Eight small air pumps stand in a ring, and one plate must close the tops of their seal seats. All positions are taken from the ring's axis.

The cylinders sit at a radius of 9 mm, at 22.5° and every 45° on. Each has a seat 5.25 mm across holding a rubber ring, through which a 3.5 mm piston slides. A 5 mm rod moves along the axis. Two bosses for 2.2 mm screws stand at a radius of 14.5 mm, at 45° and 225°. Two pillars of 5.4 mm diameter at 16 mm, at 90° and 270°, must stay clear.

A gasket under the cylinders pushes them up against the plate with an estimated 30 N in all. The plate has to stay flat enough that no ring can move in its seat. Pistons must not rub on it. We build 4,000 a year.

Stiffness between only two screws decides this plate, so it is stainless 304, 1.6 mm thick and laser-cut. With 30 N spread over the 29 mm between screws, its middle lifts by roughly 0.01 mm.

Each piston hole is 4.0 mm. That leaves 0.25 mm round the piston and covers the outer 0.6 mm of the seat, which keeps the rubber ring in. The centre hole is 5.6 mm for the rod.

The disc is 25.6 mm across. Its edge, at 12.8 mm, passes the pillars' inner faces at 13.3 mm. Two ears 5.6 mm wide reach out to the screws, with 2.4 mm clearance holes. At least 1.8 mm of metal remains outside each piston hole.

The outline and all holes come from one flat cut, so the ring stays true to the screws. The plate is tumbled afterwards, because a burr would cut the seals.

The part in CadQuery (millimetres):

```python
"""Seal plate."""

import cadquery as cq

CHANNELS = 8
CLEAR = 2.4
PISTON = 3.5
RING_R = 9
SEAL_SCREW_R = 14.5
SEAL_PLATE_D = 25.6
SEAL_PLATE_EAR = 5.6
SEAL_PLATE_T = 1.6
ROD_D = 5

ears = (
    cq.Workplane("XY")
    .slot2D(2 * SEAL_SCREW_R + SEAL_PLATE_EAR, SEAL_PLATE_EAR, 45)
    .extrude(SEAL_PLATE_T)
)

plate = (
    cq.Workplane("XY")
    .circle(SEAL_PLATE_D / 2)
    .extrude(SEAL_PLATE_T)
    .union(ears)
    .faces(">Z")
    .workplane(origin=(0, 0, 0))
    .hole(ROD_D + 0.6)
    .polarArray(RING_R, 180 / CHANNELS, 360, CHANNELS)
    .hole(PISTON + 0.5)
    .polarArray(SEAL_SCREW_R, 45, 360, 2)
    .hole(CLEAR)
)

result = plate
```
